Please design the front cover of a valve's pneumatic drive. Behind it lie two microswitches, 24 V wiring, the housing's mounting screws and an acetal slide that must not creep out of its bore. The cover comes off at every change of the valve's gate seal.

Positions are from the shaft axis, seen from the front.

- Housing face: flat, 68 mm wide, from 60 mm above the axis to 80 mm below.
- Openings in that face: they reach 50.5 mm up, 74 mm down and 30.5 mm to each side.
- Slide: 25 mm bore, 38 mm up; the slide ends 0.2 mm behind the face.
- Tapped M4 holes, 10 mm deep: 20 left and 39 up; 20 right and 39 down.
- A 17 mm hub turns on the axis and ends 4 mm in front of the face. No turning edge may stand out.
- Room in front of the face: 22 mm.
- Room air, up to 60 °C; 300 a year.

The cover closes the switch rooms, keeps the slide in and must come off quickly, so it is a flat plate on two screws.

It is milled from 6061 aluminium. The outline is the housing's full face, 68 × 140 mm. The openings come within 3.5 mm of the sides, so a smaller plate would save next to nothing and leave a ledge.

The thickness of 4 mm brings the outer face level with the end of the turning hub, so no moving edge stands out. It also leaves 1.75 mm under the M4 countersinks, which are 2.25 mm deep; they would cut right through a 2 mm sheet. The screw heads lie flush.

An 18 mm hole gives the hub 0.5 mm all round. Above it the plate covers the whole mouth of the slide's bore, so the slide needs no screw of its own.

The model, in build123d:

```python
"""Cover."""

from build123d import *

HOUSING_W = 68
HOUSING_TOP = 60
HOUSING_FOOT = -80
COVER_T, HUB_D, COVER_SCREWS = 4, 17, [(-20, 39), (20, -39)]
CUT = Mode.SUBTRACT


def housing_face():
    with BuildSketch() as s, Locations((0, HOUSING_FOOT)):
        Rectangle(HOUSING_W, HOUSING_TOP - HOUSING_FOOT, align=(Align.CENTER, Align.MIN))
    return s.sketch


def cover_blank():
    with BuildSketch() as s:
        add(housing_face())
        Circle((HUB_D + 1) / 2, mode=CUT)
    return s.sketch


with BuildPart() as p:
    extrude(cover_blank(), COVER_T)
    with Locations(*[(x, y, COVER_T) for x, y in COVER_SCREWS]):
        CounterSinkHole(4.5 / 2, 9 / 2, counter_sink_angle=90)

result = p.part
```
